- Job: carry six servos under a robot head massager and join them to the controller case above.
- Datum: centre of the plate, y toward the wall.
- Below: six servo mounts, centred at (±37, 47.5) and repeated at 120° and 240°. Each has a foot 23 × 38.2 mm, long side along y in the first pair, with 3 mm corner radii and round-ended ears 44 mm across and 11 mm wide. M3 screws come from below, 16.5 mm either side of its centre, and reach 4 mm past the foot's top.
- Above: the wall bracket's lower edges rest at x = ±38 to ±40, from y = -24 to 67. Between them sits a case 64 mm wide, from y = -78 to 58. Its M3 screws are at (±24, -24) and (±12, 36); 3 mm locating pins are at (0, -20) and (0, 40).
- Three leads pass through a 16 × 7 mm opening at (5, 51).
- Load: 100 N downward at y = -73.
- Indoors; one a year.

Six feet must sit square on one side and a case on the other, so this is a flat six-sided plate. PETG printing suits a single piece. It prints on its top face, which leaves the seats for the feet open upward.

The long sides stand 67 mm from the centre, just outside the feet at 66.6 mm. The short sides stand at 78 mm, flush with the case front. Each seat is 1 mm deep with 0.2 mm of play, so the screws need not hold the foot's angle.

Thickness follows the inserts: 1 mm of seat, a 5 mm hole for a 4 mm brass insert, and 1 mm of roof make 7 mm. The case's inserts enter from above. The pin holes are 3.3 mm, a slip fit, and 4 mm deep. The lead slot keeps 6 mm of wall to the nearest insert hole.

CAD program (build123d, mm):

```python
"""Servo plate."""

from build123d import *

PAIRS = (0, 120, 240)
LEGS = [(turn, side) for turn in PAIRS for side in (1, -1)]
SERVO_PITCH = 74
SERVO_FACE = 63.5  # from the middle to the servos' front tabs; the rear tabs of neighbours stand 1.5 apart
INSERT_D, INSERT_L = 4, 4
INSERT_HOLE = 5.8
DOWEL_SUNK = 4
DOWEL_HOLE = 3.3
LEAD_IN = 0.4
SERVO_D = 32
PLATE_LONG, PLATE_SHORT, PLATE_T = 67, 78, 7  # from the middle to the long and the short sides
SADDLE_W = 23
SADDLE_CORNER = 3
SADDLE_SUNK, SEAT_PLAY = 1, 0.2
SADDLE_LIP_T = 3
SADDLE_PLAY = 0.2
SADDLE_L = SERVO_D + SADDLE_PLAY + 2 * SADDLE_LIP_T
SADDLE_EAR_X = 16.5
SADDLE_EAR_W = 11
SADDLE_MID = SERVO_FACE - SERVO_D / 2
CASE_SCREWS = [(s * x, y) for s in (-1, 1) for x, y in ((24, -24), (12, 36))]
DOWELS = [(0, -20), (0, 40)]
LEAD_SLOT_AT = (5, 51)
LEAD_SLOT = (16, 7)
UP = (Align.CENTER, Align.CENTER, Align.MIN)
DOWN = (Align.CENTER, Align.CENTER, Align.MAX)


def saddle_places():
    return [Rot(0, 0, turn) * Pos(side * SERVO_PITCH / 2, SADDLE_MID) for turn, side in LEGS]


with BuildPart() as plate:
    with BuildSketch() as outline:
        RegularPolygon(PLATE_LONG, 3, major_radius=False, rotation=-90)
        RegularPolygon(PLATE_SHORT, 3, major_radius=False, rotation=90, mode=Mode.INTERSECT)
        fillet(outline.vertices(), 2)
    extrude(amount=PLATE_T)
    chamfer(plate.edges().group_by(Axis.Z)[-1], LEAD_IN)
    # shallow seats, open toward the edge, set the saddles square
    with BuildSketch():
        with Locations(*saddle_places()):
            SlotOverall(2 * (SADDLE_EAR_X + SEAT_PLAY) + SADDLE_EAR_W, SADDLE_EAR_W + 2 * SEAT_PLAY)
            with Locations((0, SADDLE_CORNER)):
                RectangleRounded(SADDLE_W + 2 * SEAT_PLAY, SADDLE_L + 2 * (SEAT_PLAY + SADDLE_CORNER), SADDLE_CORNER + SEAT_PLAY)
    extrude(amount=SADDLE_SUNK, mode=Mode.SUBTRACT)
    with Locations(*[place * Pos(s * SADDLE_EAR_X, 0, SADDLE_SUNK) for place in saddle_places() for s in (-1, 1)]):
        Cylinder(INSERT_D / 2, INSERT_L + 1, align=UP, mode=Mode.SUBTRACT)
    with Locations(*[(x, y, PLATE_T) for x, y in CASE_SCREWS]):
        Cylinder(INSERT_D / 2, INSERT_HOLE, align=DOWN, mode=Mode.SUBTRACT)
    with Locations(*[(x, y, PLATE_T) for x, y in DOWELS]):
        Cylinder(DOWEL_HOLE / 2, DOWEL_SUNK, align=DOWN, mode=Mode.SUBTRACT)
        Cone(DOWEL_HOLE / 2, DOWEL_HOLE / 2 + LEAD_IN, LEAD_IN, align=DOWN, mode=Mode.SUBTRACT)
    with BuildSketch():
        with Locations(LEAD_SLOT_AT):
            SlotOverall(*LEAD_SLOT)
    extrude(amount=PLATE_T, mode=Mode.SUBTRACT)

result = plate.part
```
